This bracket joins a drone's motor to the end of its arm tube. Origin: motor axis, at the tube's centre height; x outward, z up, mm.
- Motor: flat seat at z 30, four M6 on a 70 circle at 45°; a 26 mm retainer and its screw project below. The lower bearing, 42 outside, ends flush with the seat, and the bracket holds its outer ring with a shoulder 37 inside. 440 N up, 27 N m about the axis.
- Tube: 50 outside, ends at x -94; dowel hole 5.1 at -122, lead hole 24 at -162, both on top.
- Straps from below: M4 at x -182, -142, -102, y ±33.5.
- Controller case on top, x -210 to -76, 76 wide: M4 at x -196, -88, y ±33.5.
- Three 5 mm phase leads go down at x -86 and up at -52. The navigation light's two 1.6 mm leads also go down at x -86, at y 11 and 13.
- Foam guard: M4 posts from z 17 at x -34 and 40, y ±22; M4 side screws at x -44, y ±38, z 23.
- Light, weatherproof; 600 a year.

Beyond the tube's end the bracket is a cantilever, and its stiffness there matters most. I keep two rails, 7 mm wide and 13 mm high, along the sides, and mill the middle down to a 3.5 mm skin. Where this pocket begins, 76 mm from the motor axis, 440 N gives 33 N m and about 60 MPa.

- Solid bosses stay round the motor screws and the posts' threads.
- A 37 mm opening clears the retainer, and its rim holds the bearing's outer ring, so it must not grow.
- Two slots, 34 by 12 mm, pass the phase leads, and the first one the light's leads too.
- Over the tube, a half-round seat leaves 5 mm of metal at the top. A pressed dowel stops the tube turning.
- Six windows and four side recesses between the strap screws take out weight.

The blank is a 6061-T6 extrusion that already has the seat, with stock on its top, on its split faces and in the seat, because extruded faces aren't true enough for the motor and the tube. What remains is to finish these, to cut back the underside beyond the tube and to mill the pockets, openings and threads, from all four sides. Width is 76 mm throughout, to match the case and straps.

CAD program (build123d, mm):

```python
"""Motor mount."""

import math
from build123d import *

MOTOR_R = 1300
PITCH = {3: 0.5, 4: 0.7, 5: 0.8, 6: 1, 8: 1.25, 12: 1.75}
TAP_DRILL = {3: 2.5, 4: 3.3, 5: 4.2, 6: 5, 8: 6.8, 12: 10.2}
CLEAR = {3: 3.4, 4: 4.5, 5: 5.5, 6: 6.6, 8: 9}
PRESS = 0.03  # a dowel's hole is reamed this much under size
TUBE_D = 50
TUBE_END = 1206
DOWEL_D = 5
CLAMP_GAP = 1
MOUNT_X, MOUNT_W, MOUNT_TOP, MOUNT_STEP = (-210, 52), 76, 30, 17
STRAP_X = (-182, -142, -102)
POD_SCREW_Y = 33.5
CASE_X = (-210, -76)
CASE_SCREW_X = (-196, -88)
MOUNT_PANEL = (26, 22, 10)  # length, height and depth of the recesses between the straps
MOUNT_SKIN, MOUNT_RAIL = 3.5, 7  # round the pocket under the motor
MOUNT_WINDOWS, MOUNT_WINDOW_Y = ((-205, -188, 10), (-176, -148, 15), (-136, -108, 10)), 24  # x from and to, inner y; outer y
LEAD_HOLE_X, LEAD_HOLE_D, POD_DOWEL_X = -162, 24, -122
PHASE_X, PHASE_SLOT = (-86, -52), (12, 34)
GUARD_SCREW = (-44, 23)
GUARD_POSTS = [(x, s * 22) for x in (-34, 40) for s in (1, -1)]  # they reach through the guard's floor and carry it on large washers
MOTOR_PCD = 70  # four M6
BEARING_SHOULDER = 37
BOTTOM = (Align.CENTER, Align.CENTER, Align.MIN)
UP = (0, 0, 1)
DOWN = (0, 0, -1)


def polar(radius, degrees):
    return radius * math.cos(math.radians(degrees)), radius * math.sin(math.radians(degrees))


def facing(at, way):
    """A place whose z points the given way."""
    return Location(Plane(origin=at, z_dir=way))


def outline(*corners):
    """A face from corners (x, y) or (x, y, radius)."""
    face = Face(Wire.make_polygon([c[:2] for c in corners]))
    for x, y, *radius in corners:
        if radius:
            face = face.fillet_2d(radius[0], [face.vertices().sort_by_distance((x, y, 0))[0]])
    return face


def both_sides(*half):
    """Corners on the +x side, followed by their mirror images."""
    return [*half, *((-c[0], *c[1:]) for c in reversed(half))]


def drill(d, depth, along, *places):
    with Locations(*[facing(at, along) for at in places]):
        Cylinder(d / 2, depth, align=BOTTOM, mode=Mode.SUBTRACT)


def tap(d, depth, along, *places):
    """A blind thread, with its tap drill three pitches deeper."""
    drill(d, depth, along, *places)
    drill(TAP_DRILL[d], depth + 3 * PITCH[d], along, *places)


def block(x, y, z, mode=Mode.ADD):
    """A box between two values on each axis; one number is a centred width."""
    spans = [sorted(v) if isinstance(v, tuple) else (-v / 2, v / 2) for v in (x, y, z)]
    with Locations(tuple((a + b) / 2 for a, b in spans)):
        Box(*(b - a for a, b in spans), mode=mode)


def seat_section(width, height, stock=0):
    """An extrusion with half a seat for the arm's tube; stock: what it leaves to mill on its back and its split face, and half of that in the seat."""
    with BuildSketch() as section:
        add(outline(*both_sides((width / 2, CLAMP_GAP / 2 - stock, 1), (width / 2, height + stock, 1))))
        Circle((TUBE_D - stock) / 2, mode=Mode.SUBTRACT)
    return section.sketch


MOTOR_SCREWS = [polar(MOTOR_PCD / 2, 45 + 90 * k) for k in range(4)]
STRAP_SCREWS = [(x, s * POD_SCREW_Y) for x in STRAP_X for s in (1, -1)]
CASE_SCREWS = [(x, s * POD_SCREW_Y) for x in CASE_SCREW_X for s in (1, -1)]

with BuildPart() as mount:
    extrude(Plane.YZ.offset(MOUNT_X[0]) * seat_section(MOUNT_W, MOUNT_TOP), amount=MOUNT_X[1] - MOUNT_X[0])
    block((TUBE_END - MOTOR_R, MOUNT_X[1]), MOUNT_W, (0, MOUNT_STEP), Mode.SUBTRACT)
    with BuildSketch():
        Circle(BEARING_SHOULDER / 2)
        with Locations((LEAD_HOLE_X, 0)):
            Circle(LEAD_HOLE_D / 2)
        with Locations(*[(x, 0) for x in PHASE_X]):
            SlotOverall(PHASE_SLOT[1], PHASE_SLOT[0], rotation=90)
        for x0, x1, y in MOUNT_WINDOWS:
            with Locations(*[((x0 + x1) / 2, s * (y + MOUNT_WINDOW_Y) / 2) for s in (1, -1)]):
                RectangleRounded(x1 - x0, MOUNT_WINDOW_Y - y, 4.2)
    extrude(amount=MOUNT_TOP, mode=Mode.SUBTRACT)
    with BuildSketch():
        bay, boss, screw_x = MOUNT_W / 2 - MOUNT_RAIL, MOTOR_SCREWS[0][1] - 7, MOTOR_SCREWS[0][0]
        side = [(CASE_X[1], bay, 5.2), (GUARD_SCREW[0] - 6, bay, 5.2), (GUARD_SCREW[0] - 6, boss, 4), (8 - screw_x, boss, 4), (8 - screw_x, bay, 5.2),
                (screw_x - 8, bay, 5.2), (screw_x - 8, boss, 4), (MOUNT_X[1] - 5, boss, 5.2)]
        add(outline(*[(x, -y, r) for x, y, r in side], *reversed(side)))
    extrude(amount=MOUNT_TOP - MOUNT_SKIN, mode=Mode.SUBTRACT)
    for s in (1, -1):
        with BuildSketch(Plane.XZ.offset(s * MOUNT_W / 2)):
            with Locations(*[((a + b) / 2, MOUNT_TOP / 2) for a, b in zip(STRAP_X, STRAP_X[1:])]):
                RectangleRounded(*MOUNT_PANEL[:2], 5.2)
        extrude(amount=-s * MOUNT_PANEL[2], mode=Mode.SUBTRACT)
    drill(DOWEL_D - PRESS, MOUNT_TOP, UP, (POD_DOWEL_X, 0, 0))
    drill(CLEAR[6], MOUNT_TOP, UP, *[(*at, 0) for at in MOTOR_SCREWS])
    drill(4, MOUNT_TOP, UP, *[(*at, 0) for at in GUARD_POSTS])
    tap(4, 12, UP, *[(*at, CLAMP_GAP / 2) for at in STRAP_SCREWS])
    tap(4, 9, DOWN, *[(*at, MOUNT_TOP) for at in CASE_SCREWS])
    for s in (1, -1):
        tap(4, 12, (0, -s, 0), (GUARD_SCREW[0], s * MOUNT_W / 2, GUARD_SCREW[1]))

result = mount.part
```
